Keypad of a hand-held teach pendant: 25 keys that close contacts on a circuit board. 500 a year, used with gloves near adhesive.

Positions (x, y) in mm from the middle of the case's lower end; heights from the board.
- Keys 12 x 7 at x ±8.5 and ±25.5, y 24, 39 and 53.5; 12 x 5 at the same x, y 67.
- 10 x 4.5 at (−25.5, 106.5), (−12.5, 106.5); 12 x 10 at (−25.5, 93.5).
- 9 x 8 at (4, 102.5), (4, 84.5), (−7, 93.5), (15, 93.5), (25.5, 102.5), (25.5, 84.5).
- Case windows are 0.4 mm larger all round. The case's face is at 9.1, its underside at 6.9.
- Lamps 3 mm thick at (−25.5, 83), (4, 110.5), (25.5, 110.5).
- Case posts, 5.8 mm thick, at x ±37, y 14, 70 and 116.
- Two case ribs at x ±17, 1 mm thick and from y 21 to 69, press down at height 1.4.
- Travel 1 mm; pressed keys stay above the face.

One silicone moulding replaces 25 loose keys and their springs, and covers the board under the windows. Liquid silicone is injected on to carbon pills laid in the mould; each pill, 4 x 0.5 mm, closes a contact.

The base sheet is 1.6 mm thick, so the case's ribs squeeze it by 0.2 mm and hold it down under the four lower rows. It is 67.2 mm wide, which clears the posts by about 0.5 mm a side.

Ribs that end at y 69 leave the nine upper keys free: when the pendant hangs or lies on its face, the sheet there can lift off the board by up to 4.3 mm, until the webs meet the case. So the case's designer is asked to run the ribs on, to y 101 at x −17 and to y 87 at x 17, and to add a third, 1 mm thick and also ending at height 1.4, across y 113 from x −31 to 31. The mat has flat sheet under all three: they clear the webs by at least 0.8 mm and the lamps by 0.5 mm.

Each key stands on a conical web 0.44 mm thick, which buckles under the finger and springs back. The pill hangs 1 mm above the board, and that sets the travel. Key tops are at 10.4 mm: 1.3 mm above the face at rest and 0.3 mm when pressed.

Air must leave from under a pressed key, so channels 1 mm wide and 0.4 mm deep run across the underside through every row. Three 3.4 mm holes clear the lamps. The pressing force is to be tested.

CAD program (CadQuery, mm):

```python
"""Key mat."""

import cadquery as cq

BOARD_T = 1.6
PENDANT_KEYS = 37
PENDANT_BOARD_Z = 26.3
MAT_T, MAT_HALF, KEY_TRAVEL, WEB_RISE, PILL_D, PILL_T = 1.6, 33.6, 1, 1.3, 4, 0.5
PENDANT_LAMPS, PENDANT_LAMP_D = [(-25.5, 83), (4, 110.5), (25.5, 110.5)], 2
KEYS = [(x, y, 12, 7 if y < 60 else 5) for y in (24, 39, 53.5, 67) for x in (-25.5, -8.5, 8.5, 25.5)] + [
    (-25.5, 106.5, 10, 4.5), (-12.5, 106.5, 10, 4.5), (-25.5, 93.5, 12, 10), (4, 102.5, 9, 8), (4, 84.5, 9, 8),
    (-7, 93.5, 9, 8), (15, 93.5, 9, 8), (25.5, 102.5, 9, 8), (25.5, 84.5, 9, 8)]


def key_loft(key, *rows):
    """A ruled loft through a key's outline, grown by `by` at each height z."""
    x, y, w, h = key
    sections = [
        cq.Sketch().rect(w + 2 * by, h + 2 * by).vertices().fillet(1.5 + by).moved(cq.Location(cq.Vector(x, y, z)))
        for z, by in rows
    ]
    return cq.Workplane("XY").placeSketch(*sections).loft(ruled=True)


def key_mat_parts():
    """The mat's outside, and the vented rooms under its keys. Each key stands on a conical web, 0.44 thick, that buckles; its pip is moulded on to a carbon pill."""
    top, foot = PENDANT_KEYS + KEY_TRAVEL + 0.3 - PENDANT_BOARD_Z - BOARD_T, MAT_T + WEB_RISE
    outside = (
        cq.Workplane("XY", origin=(0, 18, 0))
        .box(2 * MAT_HALF, 114 - 18, MAT_T, centered=(True, False, False))
        .edges("|Z").fillet(2)
        .faces(">Z").workplane(origin=(0, 0, MAT_T))
        .pushPoints(PENDANT_LAMPS).hole(PENDANT_LAMP_D + 1.4)
    )
    for key in KEYS:
        outside = outside.union(key_loft(key, (MAT_T, 1.15), (foot, 0.15), (top, 0)))

    rooms = (
        cq.Workplane("XY")
        .pushPoints([(0, y) for y in sorted({key[1] for key in KEYS})])
        .rect(2 * MAT_HALF, 1)
        .extrude(0.4)
    )
    for key in KEYS:
        rooms = rooms.union(key_loft(key, (0, 0.9), (MAT_T - 0.4, 0.9), (foot - 0.4, -0.1)))
    pips = (
        cq.Workplane("XY", origin=(0, 0, KEY_TRAVEL + PILL_T))
        .pushPoints([key[:2] for key in KEYS])
        .circle(PILL_D / 2)
        .extrude(foot - KEY_TRAVEL - PILL_T)
    )
    return outside, rooms.cut(pips)


outside, rooms = key_mat_parts()
result = outside.cut(rooms)
```
